Design one pulley for all four roller ends of a pool robot: 80,000 a year. Distances run outward from the robot's middle.

An XL belt (81 teeth, 9.5 mm wide) comes from a 15-tooth pinion with a flange on either side, at 57 rpm, 145.6 mm away, and needs the space from 156 to 166.5 mm. The roller should make about 27 rpm. An L belt of 78 teeth, 12.7 mm wide, joins two equal pulleys 290.5 mm apart, between 168 and 181.5 mm. One such belt runs on each side, and both must mesh together.

The roller's bearing boss, 36 mm across, stands in the way up to 170 mm. Inside it the roller's end offers a splined socket from 170.5 down to 158 mm, with radii of 8.5 and 10 mm, one rib left out and a 4.2 mm screw in the middle. The gaps in the ribs at a roller's two ends stand at the same angle. Under the screw's head sits a 56 mm cap, which closes the L track at 181.5 mm; its plug, 12.5 mm across, reaches into the pulley down to 160.5 mm. Peak torque is 5.3 N m. There is only pool water for lubrication.

57 x 15 / 27 gives 32 teeth for the XL track. For the L belt, 78 pitches less twice 30.5 leaves 17 teeth. Acetal runs wet, and moulding gives finished teeth.

The bearing boss takes up the space under the XL track, so the pulley is a cup that reaches over it. The bore is at least 42.4 mm across and clears the boss by 3 mm. At least 2.3 mm of wall remains under the XL teeth, and 1.8 mm under the L teeth.

A 56 mm flange between the tracks guides one edge of each belt; the cap holds the L belt's other edge, and the pinion's flanges the XL belt's. The mould parts at the 56 mm flange, and each half draws one set of teeth.

From the web a splined plug enters the roller's socket, held by the screw. At 5.3 N m its nine flanks see 5,330 / 9.2 = 580 N on about 150 mm², or 4 MPa. The missing rib makes room for one wide tooth, so the pulley fits at one angle only, and the belts on the two sides stay in phase.

CAD program (build123d, mm):

```python
"""Pulley. XL teeth inboard, L teeth outboard; it reaches over the wall's boss and plugs into the roller end."""

from math import acos, cos, pi, radians, sin, tan
from build123d import *

CUT = Mode.SUBTRACT
WALL = 2.5
DRAFT = 1
FINE_DRAFT = 0.6
GAP = 0.3
LARGE_CLEAR = 4.5
JOURNAL_X = 170.5
SOCKET_FLOOR = 158
SPLINE = (10, 9.8, 8.3)  # teeth, tip and root radius
XL = (5.08, 0.254, 1.27, 1.4, 1.0, 9.5)
L = (9.525, 0.381, 1.9, 3.2, 1.7, 12.7)
FINE_TEETH = 32
COARSE_TEETH = 17
FINE_X = (156, 166.5)
COARSE_X = (168, 181.5)
PULLEY_FLANGE_D = 56
PULLEY_BORE = 42.5
PLUG_BORE = 12.6


def toothed(teeth, tip, root, top, bottom):
    """An outline with straight-flanked grooves; top and bottom are their widths."""
    flanks = ((tip, -top), (root, -bottom), (root, bottom), (tip, top))
    return [(r * cos(a), r * sin(a), 0) for k in range(teeth) for r, w in flanks for a in [2 * pi * k / teeth + w / 2 / r]]


def inset(points, by):
    """The outline moved inward; by is one distance, or one for each edge."""
    by = by if isinstance(by, list) else [by] * len(points)
    out = []
    for k, (x, y, r) in enumerate(points):
        u = (Vector(x, y) - Vector(points[k - 1][:2])).normalized()
        v = (Vector(points[(k + 1) % len(points)][:2]) - Vector(x, y)).normalized()
        turn, a, b = u.cross(v).Z, by[k - 1], by[k]
        shift = (v * a - u * b) / turn
        out.append((x + shift.X, y + shift.Y, max(r - (a + b) / 2 * (1 if turn > 0 else -1), 0.3) if r else 0))
    return out


def outline(points, z=0, plane=Plane.XY):
    """The face inside an outline, its corners rounded."""
    ends, arcs = [], []
    for k, (x, y, r) in enumerate(points):
        p = Vector(x, y, z)
        u, v = ((Vector(*q[:2], z) - p).normalized() for q in (points[k - 1], points[(k + 1) % len(points)]))
        half = acos(u.dot(v)) / 2
        ends.append((p + u * (r / tan(half)), p + v * (r / tan(half))))
        arcs.append([Edge.make_three_point_arc(ends[-1][0], p + (u + v).normalized() * (r / sin(half) - r), ends[-1][1])] if r else [])
    return plane * Face(Wire([e for k in range(len(points)) for e in (Edge.make_line(ends[k - 1][1], ends[k][0]), *arcs[k])]))


def lofted(*stations, plane=Plane.XY, ruled=True):
    """A solid through (outline, z) stations."""
    return Solid.make_loft([outline(points, z, plane).outer_wire() for points, z in stations], ruled=ruled)


def prism(points, z0, z1, draft=DRAFT, plane=Plane.XY):
    """The outline at z0 drawn out to z1, narrowing by the draft."""
    if not draft:
        return Solid.extrude(outline(points, z0, plane), plane.z_dir * (z1 - z0))
    return lofted((points, z0), (inset(points, abs(z1 - z0) * tan(radians(draft))), z1), plane=plane)


def post(d, z0, z1, at=(0, 0), draft=FINE_DRAFT, plane=Plane.XY):
    """A round boss or hole, d across at z0, narrowing toward z1 by the draft."""
    base = Plane(plane.from_local_coords((*at, z0)), plane.x_dir, plane.z_dir * (1 if z1 > z0 else -1))
    h = abs(z1 - z0)
    return Solid.make_cone(d / 2, d / 2 - h * tan(radians(draft)), h, base) if draft else Solid.make_cylinder(d / 2, h, base)


def pulley_r(teeth, belt):
    return teeth * belt[0] / 2 / pi - belt[1]


def pulley_teeth(teeth, belt):
    deep, foot = belt[2] + 0.15, belt[3] + 0.1
    return toothed(teeth, pulley_r(teeth, belt), pulley_r(teeth, belt) - deep, foot + 0.8 * deep, foot)


def spline(play=0):
    """One groove is left out: the wide tooth clocks the pulley to the roller end."""
    teeth, tip, root = SPLINE
    return inset(toothed(teeth, tip, root, 3.4, 2)[4:], -play)


web = JOURNAL_X + GAP
with BuildPart() as pulley:
    add(prism(pulley_teeth(FINE_TEETH, XL), FINE_X[1], FINE_X[0], FINE_DRAFT))
    add(post(PULLEY_FLANGE_D, FINE_X[1], COARSE_X[0], draft=0))
    add(prism(pulley_teeth(COARSE_TEETH, L), *COARSE_X, FINE_DRAFT))
    add(post(PULLEY_BORE + 1, FINE_X[0], web, draft=2), mode=CUT)
    add(post(PULLEY_BORE + 0.2, COARSE_X[1], web + WALL), mode=CUT)
    add(prism(spline(0.1), web, SOCKET_FLOOR, FINE_DRAFT))
    add(post(PLUG_BORE, web + WALL, SOCKET_FLOOR + WALL), mode=CUT)
    add(post(LARGE_CLEAR, SOCKET_FLOOR, SOCKET_FLOOR + WALL, draft=0), mode=CUT)

result = pulley.part
```
